Radio noise leaks out over the top of our drive trays, and through the air windows in their plastic fronts. I want a conductive screen for each tray, 16,000 a year, that lets the air pass and touches the bay's steel roof every time the tray goes in.

Use x from the tray's middle and z from its mid-height, mm. The screen is clamped between the plastic front, 103.7 x 26 and flat at the back, and the steel tray frame. Clamping screws of 2.9 pass at x −33 and 14, z 0. The frame's air windows are 19 square at x −20, 1 and 38. The roof's underside is at z 14.4, and contact has to be made within 7 forward of the front's back face. A lever's tail, 10 high, passes left of x −39, and a catch at x 22 to 26 above z 1. Pushing the tray in shouldn't become noticeably harder.

Repeated bending points to hard stainless strip, grade 301, here 0.15 mm thick. A progressive die pierces and bends it, with the fingers overbent against springback.

The flat part is 97.7 x 24 mm, with notches for tail and catch. Across each window are sixteen 4.2 mm square holes at 4.8 pitch, which leave 77% of the window open.

Five fingers, 5 mm wide, lean forward over the front's top edge. Free, they stand about 0.55 mm above the roof's underside. As a 6 mm cantilever each presses with about 2.1 N, or 10.5 N in all, so friction stays small. The bending stress is near 660 MPa, which needs the hard temper. Bends have an inside radius of six thicknesses, and the tips turn down to keep their cut edges off the roof.

The fingers span only x −27 to 6. About 46 mm at the right stays without contact, so leakage has to be measured.

CAD program (CadQuery, mm):

```python
"""Shield spring. The back face of the tray's front lies at y = 10, and y grows rearward."""

from math import cos, radians, sin
import cadquery as cq

T_SHIELD = 0.15
M3_HOLE = 3.4
TRAY_W = 103.7
TRAY_H = 26
BACK_Y = 10
PIVOT_X = -48
HOOK_H = 10
CATCH_X = 23.3
CATCH_Z = (1.5, 9.5)
CATCH_NOTCH = (CATCH_X + 1, CATCH_Z[0] - 1)
BOSSES_X = (-33, 14)
WINDOWS_X = (-20, 1, 38)
TAIL_NOTCH = (PIVOT_X + 9, HOOK_H + 1)  # room for the lever's tail: how far in it reaches, and its height
SHIELD_VENT, SHIELD_PITCH, FINGERS_X = 4.2, 4.8, [-24.5 + 7 * i for i in range(5)]
FRAME_Y = BACK_Y + T_SHIELD


def tray_windows():
    """Middles of the frame's air windows, about the tray's mid height."""
    return [(x, 0) for x in WINDOWS_X]


def polar(r, angle):
    return r * cos(radians(angle)), r * sin(radians(angle))


def beside(line, d):
    """Corners of a line moved d to its left; each point comes with the headings before and after it."""
    corners = []
    for point, a, b in line:
        du, dv = polar(d / cos(radians((b - a) / 2)), (a + b) / 2 + 90)
        corners.append((point.x + du, point.y + dv))
    return corners


y, top, r = BACK_Y + T_SHIELD / 2, TRAY_H / 2, 6 * T_SHIELD
knee = cq.Vector(y, top + 0.7)
crest = knee + cq.Vector(*polar(6, 168))
tip = crest + cq.Vector(*polar(2, 210))

vent = cq.Sketch().rect(SHIELD_VENT, SHIELD_VENT).vertices().fillet(0.5)
steps = [(i - 1.5) * SHIELD_PITCH for i in range(4)]
vents = [(x + dx, z + dz) for x, z in tray_windows() for dx in steps for dz in steps]

shield = (
    cq.Workplane("XZ", origin=(0, FRAME_Y, 0))
    .moveTo(0, -0.5)
    .rect(TRAY_W - 6, TRAY_H - 2)
    .extrude(T_SHIELD)
    .edges("|Y")
    .fillet(1)
    .pushPoints(vents)
    .placeSketch(vent)
    .cutBlind(T_SHIELD)
    .pushPoints([(x, 0) for x in BOSSES_X])
    .circle(M3_HOLE / 2)
    .cutBlind(T_SHIELD)
    .moveTo(CATCH_NOTCH[0], CATCH_NOTCH[1] + TRAY_H / 2)
    .rect(5, TRAY_H)
    .cutBlind(T_SHIELD)
    .moveTo(TAIL_NOTCH[0] - TRAY_H / 2, 0)
    .rect(TRAY_H, TAIL_NOTCH[1])
    .cutBlind(T_SHIELD)
)

# One finger about x = 0, with its bends rounded on both sides of the sheet
line = [(cq.Vector(y, top - 2), 90, 90), (knee, 90, 168), (crest, 168, 210), (tip, 210, 210)]
inner, outer = beside(line, T_SHIELD / 2), beside(line, -T_SHIELD / 2)
finger = cq.Workplane("YZ").polyline(inner + outer[::-1]).close().extrude(5 / 2, both=True)
for corners, radius in ((inner[1:3], r), (outer[1:3], r + T_SHIELD)):
    for u, v in corners:
        bend = cq.selectors.NearestToPointSelector((0, u, v))
        finger = finger.edges("|X").edges(bend).fillet(radius)

for x in FINGERS_X:
    shield = shield.union(finger.translate((x, 0, 0)))

result = shield
```
